At the top of a lifting beam, a bought pin clamp holds a car body by a hole in its sheet. Design the upright plate between beam and clamp.
- It stands on the beam's steel cap and is welded to it, with an 8 mm rib behind it on the centre line.
- The clamp is 54 mm wide and bolts to the front. Its face has four M8 threads, 13 mm deep, 30 mm apart across and 32 mm in height, centred 35 mm above the cap. Two 8 mm dowel holes, 30 mm apart, lie at the centre's height.
- The clamp's position sets where the body sits, so it must come back to the same place after an exchange.
- The body's weight, 1,226 N, acts 60 mm in front of the clamp's rear face. Acceleration adds 477 N fore and aft, 97 mm above the cap.
- 150 plates a year are needed.

The clamp must return to its place, so dowels locate it and screws only hold it. The two 8 mm holes are reamed 0.02 mm under size, and the dowels stay pressed in the plate when the clamp comes off. The weight shears them by 1,226/(2 × 50) = 12 MPa.

The plate is S355, 50 mm wide, 70 mm high and 12 mm thick. It is laser-cut from thicker stock and welded on, then faced and reamed, since welding would shift a finished face.

The weight acts 66 mm in front of the plate's middle. Weight and acceleration together bend it with about 81 + 46 = 127 Nm at the cap. Alone, 12 mm would see 106 MPa there; the rib takes most of that and adds the stiffness.

The four 9 mm holes are counterbored 6 mm deep from behind. That leaves 6 mm under the heads, and an M8 × 16 screw reaches 10 mm into the clamp without touching the bottom.

The model, in OpenSCAD:

```openscad
// Clamp plate, drawn lying on its front: the clamp's side is z = 0, and the edge on the cap is y = 0.
// The heights of beam, clamp and dowels below count from the underside of the positioner's base; the cap's top is at 1112.

$fn = 96;

BOTH = [-1, 1];
CLEAR = 9;  // M8, ISO 273 medium
COUNTERBORE = 14.5;  // for M8 ISO 4762 heads
LEAD_IN = 0.5;
DOWEL_D = 8;
DOWEL_PRESS = 0.02;
BEAM_TOP = 1100;
CAP_T = 12;
CLAMP_TOP = 1182;
CLAMP_PLATE_W = 50;
CLAMP_PLATE_T = 12;
CLAMP_HOLES = [30, 32, 1147];  // across, along, height of the dowels
CLAMP_SINK = 6;

CAP_TOP = BEAM_TOP + CAP_T;
eps = 0.01;

// Clearance hole, counterbored from the top.
module screw_hole() {
    translate([0, 0, -eps])
        cylinder(d = CLEAR, h = CLAMP_PLATE_T + 2 * eps);
    translate([0, 0, CLAMP_PLATE_T - CLAMP_SINK])
        cylinder(d = COUNTERBORE, h = CLAMP_SINK + eps);
}

// Reamed hole with its lead-in at z = 0.
module dowel_hole() {
    bore = DOWEL_D - DOWEL_PRESS;  // reamed so much under size
    mouth = DOWEL_D + 2 * LEAD_IN;  // diameter of the lead-in
    translate([0, 0, -eps]) {
        cylinder(d = bore, h = CLAMP_PLATE_T + 2 * eps);
        cylinder(r1 = mouth / 2 + eps, r2 = bore / 2, h = (mouth - bore) / 2 + eps);
    }
}

difference() {
    translate([-CLAMP_PLATE_W / 2, 0, 0])
        cube([CLAMP_PLATE_W, CLAMP_TOP - CAP_TOP, CLAMP_PLATE_T]);

    translate([0, CLAMP_HOLES[2] - CAP_TOP, 0])
        for (i = BOTH) {
            for (j = BOTH)
                translate([i * CLAMP_HOLES[0] / 2, j * CLAMP_HOLES[1] / 2, 0])
                    screw_hole();
            translate([i * CLAMP_HOLES[0] / 2, 0, 0])
                dowel_hole();
        }
}
```
